- Removable side of a robot's elbow. Behind it lie four motors and their cables.
- Datum: the crossing of elbow axis and forearm axis; x rearward, y right, z up.
- Joint: a vertical plane from (x −132, y −80) to (x 166, y 40), with a 0.8 mm rubber seal. M5 threads, square to it, at (x, z): (−117, 48), (−117, −20), (−117, −103), (2, −114), (120, −111), (166, 1), (139, 100), (10, 101).
- Three motors reach y = −58, ahead of x = 34. A fourth lies across at x = 92, z = −40; its body, 78 mm square with notched corners, reaches y = −27, and its end, 60 mm wide, reaches y = −61. Cables need 15 mm beyond the motors.
- Users hang light equipment on the outside by M8 screws.
- It rides on the arm, so mass counts. IP54, knocks from workpieces.
- 500 pieces a year.

The joint runs slantwise through the elbow, so the cover is a deep shell rather than a lid. It has to be light, take knocks and hold M8 threads. Sand-cast A356 with a 5 mm wall, 3.5 mm under the shallow oval on the slope, does that; one core forms the inside, and only the seam, the screw seats and the holes are machined.

The outside lies at y = −91 in front and slopes inward behind the elbow axis. The fourth motor would pierce that slope: at x = 92 it lies at y = −53, and the motor reaches −61. The shell therefore bulges over the motor and leaves more than 15 mm at its end for cables. The motor's square body needs room too: its lower rear edge, at x = 131, y = −27, z = −70, would have less than 0.5 mm to a plain wall, and a sand casting can stray by 1 mm. Over a patch 40 mm wide there, the wall stands 2 mm further out, which leaves more than 2 mm. The patch rises gently enough for the pattern to draw.

Eight lugs, 7 mm thick, stand along the seam. Their screws sit in scallops cut from outside, square to the joint, so they press the seal evenly and can be reached with the arm assembled. Between the scallops and the room inside stands at least 5 mm of metal. With 3 mm less, only 2 mm would be left at the three front screws, too thin for a core that can shift by 1 mm.

Three low bosses on the flat side carry M8 threads, where the wall alone would be too thin. Boss and wall together are 10 mm thick. A hole right through them would let water in when open, and a longer screw could reach the motor cables. So another 8 mm of metal stands behind each boss, and the hole is blind: 11 mm of thread, and 3 mm of metal beyond the drill's point. Between that metal and the motors, 20 mm is left for the cables. A screw may enter 10 mm, which the manual must say; a longer one jams at the end of the thread and clamps nothing. An M8 screw, no longer than 10 mm, keeps dirt out of each unused hole.

CAD program (CadQuery, mm):

```python
"""Elbow cover, from the brief's datum, but drawn without the seal: fitted, it stands 0.8 further out, square to the joint."""

import math
import cadquery as cq

DRAFT = math.tan(math.radians(1.5))
STOCK = 3  # on cast faces that are machined
PITCH = {3: 0.5, 4: 0.7, 5: 0.8, 6: 1, 8: 1.25, 10: 1.5, 12: 1.75, 16: 1.5, 25: 1.5, 26: 1.5, 30: 1.5}
CLEARANCE = {3: 3.4, 4: 4.5, 5: 5.5, 6: 6.6, 8: 9, 12: 13.5, 16: 18.5}  # cap screws are 12.9; all screws take a thread locker that also seals


def polar(r, angle, about=(0, 0)):
    return about[0] + r * math.cos(math.radians(angle)), about[1] + r * math.sin(math.radians(angle))


def heading(a, b):
    return math.degrees(math.atan2(b[1] - a[1], b[0] - a[0]))


def oblong(x0, x1, y0, y1, r):
    return [(x0 + r, y0 + r, r), (x1 - r, y0 + r, r), (x1 - r, y1 - r, r), (x0 + r, y1 - r, r)]


ELBOW_FRONT, ELBOW_SIDE, ELBOW_PARTING, ELBOW_BACK, ELBOW_WALL, COVER_WALL = -130, -91, 50, 66, 7, 5
ELBOW_REAR = dict(centre=(-40, 6), radius=220, lean=20, low=-103, high=93, corner=22)  # a cone that narrows from the parting toward the cover; heights of its round corners
ELBOW_NOSE = [(40, -85, 200), (-120, 70, 16), (-120, -109, 16)]
ELBOW_FACETS = [((30, ELBOW_SIDE, 0), (0.1, -1, 0)), ((0, ELBOW_SIDE, -110), (0, -1, -0.7)),  # a point, the outward normal
                ((30, ELBOW_SIDE, 90), (-0.18, -0.5, 1)), ((60, -72, 104), (0, -0.12, 1))]
ELBOW_SLOPE = ((30, ELBOW_SIDE, 0), (0.62, -1, 0))  # the cover falls away behind the elbow axis
ELBOW_BULGE = [((30, ELBOW_SIDE, 8), (0, -0.14, 1)), ((30, ELBOW_SIDE, -95), (-0.02, -0.16, -1))]  # but not between these faces, where it houses the motor that lies across
SEAM_AT, SEAM_ANGLE = (-132, -80), 22
ELBOW_COVER_SCREWS, FRONT_SCREWS = [(-117, 48), (-117, -20), (-117, -103), (2, -114), (120, -111), (166, 1), (139, 100), (10, 101)], 3  # x, z
LUG_WAYS = (180, 180, 220, -90, -65, 0, 55, 95)  # from each screw to the outside
ELBOW_BOSSES = [(-87, 48), (-21, 48), (-54, -5)]
ELBOW_OVAL, OVAL_PIPS = [(38, 52, 27), (110, 60, 27)], [(70, 51), (88, 66), (94, 52)]  # on the slope
MOTOR_EDGE = cq.Plane(origin=(131, -27, -70), normal=(0.86, -0.34, -0.38))  # the motor's lower rear edge; z points out, square to the wall


def left(y=0):
    return cq.Plane.named("XZ", (0, y, 0))


def outline(work, circles, inset=0):
    """Draws the wire around the circles and their tangents, made smaller all round by inset."""
    if len(circles) == 1:
        x, y, r = circles[0]
        return work.moveTo(x, y).circle(r - inset)
    normals = [heading(a, b) - math.degrees(math.acos(max(-1, min(1, (a[2] - b[2]) / math.dist(a[:2], b[:2])))))
               for a, b in zip(circles, circles[1:] + circles[:1])]
    arcs = []
    for (x, y, r), start, end in zip(circles, normals[-1:] + normals, normals):
        sweep = (end - start) % 360
        radius = max(r - inset, min(r, 3))
        centre = polar((r - inset - radius) / max(math.cos(math.radians(sweep / 2)), 0.1), start + sweep / 2, (x, y))
        arcs.append([polar(radius, start + sweep * k / 2, centre) for k in range(3)])
    work = work.moveTo(*arcs[0][0])
    for arc, following in zip(arcs, arcs[1:] + arcs[:1]):
        work = work.threePointArc(arc[1], arc[2]).lineTo(*following[0])
    return work.close()


def pad(at, circles, low, high):
    """Extrudes an outline from low to high along the z of a place."""
    return outline(cq.Workplane(at).workplane(offset=low), circles).extrude(high - low)


def boss(at, circles, root, tip, inset=0, slope=DRAFT):
    """An outline that narrows with its draft from root to tip."""
    levels = (root, inset), (tip, inset + abs(tip - root) * slope)
    wires = [outline(cq.Workplane(at).workplane(offset=height), circles, i).val() for height, i in levels]
    return cq.Workplane(obj=cq.Solid.makeLoft(wires, True))


def trim(body, point, normal, inset=0):
    """Takes off all that lies beyond a plane."""
    beyond = cq.Workplane(cq.Plane(origin=point, normal=normal)).workplane(offset=-inset).rect(1000, 1000).extrude(1000)
    return body.cut(beyond)


DRILL_POINT = math.tan(math.radians(20)) / 2  # 140 degrees


def tapped_hole(size, depth):
    """The tool for a blind tapped hole that goes down from the origin."""
    d, drilled = round(size - PITCH[size], 2), depth + 2 * PITCH[size]
    return (
        cq.Workplane("XZ")
        .polyline([(0, 0), (size / 2, 0), (size / 2, -depth), (d / 2, -depth), (d / 2, -drilled), (0, -drilled - d * DRILL_POINT)])
        .close()
        .revolve()
        .val()
    )


SEAM_COS, SEAM_SIN = math.cos(math.radians(SEAM_ANGLE)), math.sin(math.radians(SEAM_ANGLE))
SEAM = cq.Plane(origin=(*SEAM_AT, 0), xDir=(SEAM_COS, SEAM_SIN, 0), normal=(SEAM_SIN, -SEAM_COS, 0))
SEAM_SCREWS = [((x - SEAM_AT[0]) / SEAM_COS, z) for x, z in ELBOW_COVER_SCREWS]
COVER_LUG = 7


def elbow_outline(y=ELBOW_PARTING):
    """The outline of housing and cover at a distance from the forearm's axis, before the draft."""
    e, (x, z) = ELBOW_REAR, ELBOW_REAR["centre"]
    radius = e["radius"] - (ELBOW_PARTING - y) * (math.tan(math.radians(e["lean"])) - DRAFT)
    low, high = ((x + math.sqrt((radius - e["corner"] - 0.5) ** 2 - (height - z) ** 2), height, e["corner"])
                 for height in (e["low"], e["high"]))
    return [low, (x, z, radius), high, *ELBOW_NOSE]


def elbow_form(wall):
    """The room inside housing and cover; it runs on past the parting."""
    wires = [outline(cq.Workplane(left(y)), elbow_outline(y), wall + (ELBOW_PARTING - y) * DRAFT).val()
             for y in (ELBOW_BACK + 10, ELBOW_SIDE + wall)]
    form = cq.Workplane(obj=cq.Solid.makeLoft(wires, True))
    for point, normal in ELBOW_FACETS:
        form = trim(form, point, normal, wall)
    for flank in ELBOW_BULGE:
        wedge = pad(left(), oblong(0, 220, -150, 150, 5), -ELBOW_BACK, 100)
        for point, normal in (ELBOW_SLOPE, flank):
            wedge = trim(wedge, point, tuple(-n for n in normal), -wall)
        form = form.cut(wedge)
    return form


def elbow_skin():
    """Housing and cover as one solid, with rounded creases."""
    hollow = elbow_form(ELBOW_WALL).solids().shell(ELBOW_WALL)
    outside = max(hollow.shells().vals(), key=lambda shell: shell.BoundingBox().DiagonalLength)
    return cq.Workplane(obj=cq.Solid.makeSolid(outside))


def elbow_cover_skin():
    point, normal = ELBOW_SLOPE
    slope = cq.Plane(origin=point, xDir=(1, normal[0], 0), normal=normal)
    skin = elbow_skin().cut(boss(slope, ELBOW_OVAL, 1, -1.5, inset=-1, slope=1))
    for pip in OVAL_PIPS:
        skin = skin.union(boss(slope, [(*pip, 6.5)], -2, 0.5, slope=0.8))
    for centre in ELBOW_BOSSES:
        skin = skin.union(boss(left(ELBOW_SIDE), [(*centre, 14)], -1, 5, slope=0.5))
    return skin.union(boss(MOTOR_EDGE, [(0, 0, 29)], 2, 7, slope=3))  # flanks flat enough for the pattern to draw


def elbow_cover_room():
    room = elbow_form(COVER_WALL).union(boss(MOTOR_EDGE, [(0, 0, 27)], -3, 2, slope=3))  # 2 mm clear of the motor's edge
    room = trim(room, (ELBOW_FRONT + COVER_WALL, 0, 0), (-1, 0, 0))
    for point, way in zip(SEAM_SCREWS, LUG_WAYS):
        room = room.cut(pad(SEAM, [(*polar(2, way, point), 14.5), (*polar(6, way, point), 16.5)], -STOCK - 1, 130))  # leaves 5 mm behind the scallops
    for centre in ELBOW_BOSSES:  # metal behind the blind holes
        room = room.cut(boss(left(ELBOW_SIDE + COVER_WALL), [(*centre, 14)], 1, -8, slope=0.5))
    return room


cover = elbow_cover_skin().cut(elbow_cover_room())
cover = trim(cover, SEAM.origin, -SEAM.zDir)

lugs = cq.Workplane(SEAM).workplane(offset=COVER_LUG)
notches = [polar(5, way, p) for p, way in zip(SEAM_SCREWS, LUG_WAYS)][FRONT_SCREWS:]
tap = tapped_hole(8, 11)
cover = (
    cover
    .cut(lugs.pushPoints(SEAM_SCREWS[:FRONT_SCREWS]).circle(15 / 2).extrude(20))
    .cut(lugs.pushPoints(notches).circle(22 / 2).extrude(90))
    .cut(lugs.pushPoints(SEAM_SCREWS).circle(CLEARANCE[5] / 2).extrude(-COVER_LUG - 1))
    .cut(cq.Workplane(left(ELBOW_SIDE - 5)).pushPoints(ELBOW_BOSSES).eachpoint(lambda loc: tap.moved(loc), True))
)

result = cover
```
